A back-support suit hangs two elastic bands on a padded inner back. This part lies inside that back, against the lining, and ties the left fittings to the right. Datum: the spine's middle line, between the shoulder blades.

- Two band anchors of 50 mm webbing, 215 N each, are sewn through it. They end about 99 mm above the datum, centred about 50 mm to each side.
- Two 25 mm stay tabs, up to 200 N each, are sewn through it. They start 221 mm below the datum and 50 mm to each side, and rise outward at 23°.
- Two struts, 12 mm wide, rest on it 58 mm to each side, from 84 mm above to 198 mm below.
- The back is flat up to 12 mm above the datum, then bends 28° toward the neck at 80 mm radius.
- Two foam cushions, about 9 mm thick, lie between the lining and the wearer, 34 to 90 mm to each side, from 96 mm above to 222 mm below.
- Nothing may press along the spine's ridge.
- Room: 108 mm above to 235 mm below, 200 mm wide.
- Sweat; 300 a year.

The plate must be stiff enough to spread the struts' pressure, yet let a sewing needle through. Impact polypropylene, 1 mm thick, does both and ignores sweat. It is cut by laser, because 300 a year don't pay for a punch tool, and then formed to the 28° nape bend.

It reaches from 102 mm above the datum to 230 mm below, so both anchors and, but for a small corner, the first 45 mm or so of each stay tab, where it is sewn, lie on it. At its narrowest it is about 148 mm wide, which still leaves 10 mm outside each strut.

Four slots, 56 × 36 mm, clear the spine. Between them stay cross ties of 14 mm. Below the last slot the plate is whole for 50 mm, because the stays pull outward there: 200 × cos 23° = 184 N over 50 × 1 mm is 3.7 MPa, low for polypropylene. Ties, head and foot do cross the spine, but the cushions hold them about 9 mm off the back, less what their foam gives.

The model, in build123d:

```python
"""Spine plate. Takes the pressure of bands and bars off the spine. Anchors and stay tabs are stitched through it, and it ties the left ones to the right.
The origin is the datum, on the lining's inner face: X runs to the wearer's left, Y down toward his feet, and Z away from him."""

import functools
import math
from collections import namedtuple
from itertools import takewhile
from build123d import *

LINING = 0.3
PLATE = 1
BAR = 3
BACK_FOAM = BAR
BACK_AT = (-250, 781, 14)  # x, z and slope of the back, between the shoulder blades
NAPE_ROWS = [(0, 0), (32, 0, 80), (160, -68)]
BACK_PAD_HALF = [(50, -108, 30), (112, -120, 20), (114, 60, 200), (100, 235, 12)]
PLATE_HALF = [(86, -102, 20), (88, -10, 60), (72, 110, 100), (94, 186, 40), (92, 230, 12)]
PLATE_SLOTS = [(0, v, 56, 36, 90) for v in (-58, 12, 82, 152)]  # keep the plate off the spine
FAR = 1500  # more than any pattern is long
Fold = namedtuple("Fold", "flat start width angle radius")  # where it begins in the pattern and in space; angle and radius are positive away from the wearer
Panel = namedtuple("Panel", "form outline foam")  # lining, foam and shell of one outline, bound round the edge


def arc(radius, angle):
    """The step along an arc that leaves along X and curls toward Z."""
    return Pos(radius * math.sin(angle), 0, radius * (1 - math.cos(angle))) * Rot(0, -math.degrees(angle), 0)


def across(plane):
    """The same place on the wearer's other side."""
    return Plane(*((p.X, -p.Y, p.Z) for p in (plane.origin, plane.x_dir, plane.z_dir)))


class Run:
    """Flat facets in a row, each with X along the run and Z away from the wearer, and the radii of the folds between them."""

    def __init__(self, facets, radii):
        self.facets, self.radii = list(facets), list(radii)
        self.turns = [math.copysign(1, b.x_dir.dot(a.z_dir)) for a, b in zip(self.facets, self.facets[1:])]

    def __getitem__(self, span):
        first, last, _ = span.indices(len(self.facets))
        return Run(self.facets[first:last], self.radii[first:last - 1])

    def then(self, radius, run):
        return Run(self.facets + run.facets, [*self.radii, radius, *run.radii])

    def raised(self, lift):
        return Run([f.offset(lift) for f in self.facets], [r - turn * lift for r, turn in zip(self.radii, self.turns)])

    def backward(self, face=1):
        """The other way along; face -1 turns the cloth over, as in a strap that doubles back."""
        return Run([Plane(f.origin, -f.x_dir, f.z_dir * face) for f in self.facets[::-1]], self.radii[::-1])

    def mirrored(self):
        return Run(map(across, self.facets), self.radii)

    def moved(self, place):
        return Run([Plane(place * f.location) for f in self.facets], self.radii)


def profile(plane, rows):
    """A run through rows (x, y, fold radius) of a plane; the wearer is on its right hand."""
    ways = [(Vector(a[:2]), (Vector(b[:2]) - Vector(a[:2])).normalized()) for a, b in zip(rows, rows[1:])]
    facets = [Plane(plane.from_local_coords(at), plane.x_dir * way.X + plane.y_dir * way.Y, plane.y_dir * way.X - plane.x_dir * way.Y) for at, way in ways]
    return Run(facets, [row[2] for row in rows[1:-1]])


def upright(facet):
    """The plane of a profile that starts along a facet."""
    return Plane(facet.origin, facet.x_dir, -facet.y_dir)


def crosswise(x, z, slope):
    """A facet on the wearer's middle plane that runs to his left; its normal leans back from the vertical by slope."""
    return Plane((x, 0, z), (0, -1, 0), (math.sin(math.radians(slope)), 0, math.cos(math.radians(slope))))


def lengthwise(facet, way):
    """The same facet, run toward the feet (1) or the head (-1) on the back, and the other way round on the chest."""
    return Plane(facet.origin, facet.y_dir * way, facet.z_dir)


def alone(facet):
    return Run([facet], [])


class Form:
    """The surface that a piece lies on: runs that branch from one facet. That facet is the piece's XY plane, and the flat pattern's."""

    def __init__(self, *runs):
        self.place, self.arms = runs[0].facets[0], []
        for run in runs:
            self.arms.append([])
            for before, after, radius, turn in zip(run.facets, run.facets[1:], run.radii, run.turns):
                along = (before.z_dir * after.z_dir.dot(before.z_dir) - after.z_dir).normalized() * turn
                angle = math.radians(before.z_dir.get_angle(after.z_dir))
                corner = before.origin + along * ((after.origin - before.origin).dot(after.z_dir) / along.dot(after.z_dir))
                start = Plane(corner - along * (radius * math.tan(angle / 2)), along, before.z_dir)
                self.arms[-1].append((self.place.location.inverse() * start.location, turn * angle, turn * radius))

    @functools.cache
    def unrolled(self, lift):
        """The folds of each arm, for the layer that lies lift above the form."""
        arms = []
        for arm in self.arms:
            folds, flat, space = [], Location(), Pos(0, 0, lift)
            for start, angle, radius in arm:
                start, radius = start * Pos(0, 0, lift), radius - lift
                flat = flat * space.inverse() * start
                folds.append(Fold(flat, start, angle * radius, angle, radius))
                flat, space = flat * Pos(angle * radius, 0), start * arc(radius, angle)
            arms.append(folds)
        return arms

    def past(self, u, v, lift):
        """The last fold that a point of the pattern has entered (arm and number), and the point as seen from there."""
        for a, folds in enumerate(self.unrolled(lift)):
            spots = list(takewhile(lambda p: p.X > 0, ((f.flat.inverse() * Pos(u, v)).position for f in folds)))
            if spots:
                return a, len(spots) - 1, spots[-1]
        return None

    def frame(self, u, v, lift=0):
        """Where a point of the pattern comes to lie, with the pattern's own directions."""
        if not (found := self.past(u, v, lift)):
            return Pos(u, v, lift)
        a, k, spot = found
        fold = self.unrolled(lift)[a][k]
        rolled = min(spot.X, fold.width)
        return fold.start * arc(fold.radius, rolled / fold.radius) * Pos(spot.X - rolled, spot.Y) * Rot(*fold.flat.inverse().orientation)

    def graded(self, u, v, lift):
        """A point of the form's pattern in the pattern of an outer layer, which is longer round each fold."""
        if not (found := self.past(u, v, 0)):
            return u, v
        a, k, spot = found
        inner, outer = self.unrolled(0)[a][k], self.unrolled(lift)[a][k]
        spot = (outer.flat * Pos(spot.X + min(spot.X / inner.width, 1) * (outer.width - inner.width), spot.Y)).position
        return spot.X, spot.Y

    def wrap(self, pattern, lift, thick):
        """The flat pattern as a sheet that lies on the form, from lift to lift + thick."""
        laid, base = [], pattern.faces()
        for folds in self.unrolled(lift + thick / 2):
            rest, flat_to_space = base, None
            for fold in folds:
                before, inside, rest = (strip(rest, fold.flat, *span) for span in ((-FAR, 0), (0, fold.width), (fold.width, FAR)))
                if flat_to_space is None:
                    base = before
                else:
                    laid += [(face.moved(flat_to_space), flat_to_space) for face in before]
                laid += [item for face in inside for item in rolled_up(face.moved(fold.flat.inverse()), fold, thick)]
                flat_to_space = fold.start * arc(fold.radius, fold.angle) * Pos(-fold.width, 0, -thick / 2) * fold.flat.inverse()
            laid += [(face.moved(flat_to_space), flat_to_space) for face in rest if folds]
        laid += [(face.moved(Pos(0, 0, lift)), Location()) for face in base]
        underside = Shell([face for face, _ in laid])
        probe = underside.faces()[0]
        outward = Plane(min(laid, key=lambda item: (item[0].center() - probe.center()).length)[1]).z_dir
        return Solid.thicken(underside, math.copysign(thick, probe.normal_at().dot(outward)))


def strip(faces, flat, x0, x1):
    """What lies of these faces between two lines along a fold."""
    window = Face.make_rect(x1 - x0, 2 * FAR).moved(flat * Pos((x0 + x1) / 2, 0))
    return [part for face in faces for part in face.intersect(window) or [] if isinstance(part, Face) and part.area > 1e-4]


def rolled_up(face, fold, thick):
    """A strip of the pattern on the cylinder of its fold: the cylinder is trimmed by the strip as it is seen from above."""
    radius = fold.radius + thick / 2

    def seen(wire):
        spots = [[Vector(radius * math.sin((p.X / fold.width - 0.5) * fold.angle), p.Y) for p in e.positions([k / 12 for k in range(13)])] for e in wire.edges()]
        square = [min(max(p.X for p in s) - min(p.X for p in s), max(p.Y for p in s) - min(p.Y for p in s)) < 1e-6 for s in spots]
        return Wire([Edge.make_line(s[0], s[-1]) if line else Edge.make_spline(s, parameters=list(range(13))) for s, line in zip(spots, square)])

    cutter = Solid.extrude(Face(seen(face.outer_wire()), [seen(w) for w in face.inner_wires()]).moved(Pos(0, 0, -abs(radius))), (0, 0, 2 * abs(radius)))
    axis = Axis((0, 0, radius), (0, 1, 0))
    cylinder = Face.revolve(Edge.make_line((0, -FAR), (0, FAR)).rotate(axis, -70), 140, axis)
    middle = fold.start * Pos(0, 0, -thick / 2) * arc(radius, fold.angle / 2)
    return [(part.moved(middle), middle) for part in cylinder.intersect(cutter).faces()]


def both_halves(rows):
    """An outline from its left half."""
    return [*rows, *((-u, v, r) for u, v, r in rows[::-1])]


def flat_pattern(form, outline, lift, slots=()):
    """The outline, rows of (u, v, corner radius), as it is cut for the layer at lift; slots are (u, v, length, width, angle)."""
    corners = [(form.graded(u, v, lift), radius) for u, v, radius in outline]
    with BuildSketch(mode=Mode.PRIVATE) as pattern:
        with BuildLine():
            Polyline([spot for spot, _ in corners], close=True)
        make_face()
        for spot, radius in corners:
            if radius:
                fillet(pattern.vertices().sort_by_distance(spot)[0], radius)
        for u, v, length, width, angle in slots:
            with Locations(form.graded(u, v, lift)):
                SlotOverall(length, width, rotation=angle, mode=Mode.SUBTRACT)
    return pattern.sketch


BACK = crosswise(*BACK_AT)
NAPE = profile(upright(lengthwise(BACK, -1)), NAPE_ROWS)
BACK_PAD = Panel(Form(alone(BACK), NAPE), both_halves(BACK_PAD_HALF), BACK_FOAM + PLATE)
form = BACK_PAD.form
outline = both_halves(PLATE_HALF)
lift = LINING
thick = PLATE
slots = PLATE_SLOTS

pattern = flat_pattern(form, outline, lift + thick / 2, slots)
with BuildPart() as layer:
    add(form.wrap(pattern, lift, thick), clean=False)
part = layer.part
part.cut_from = (pattern, form, lift, thick, 1)

result = part
```
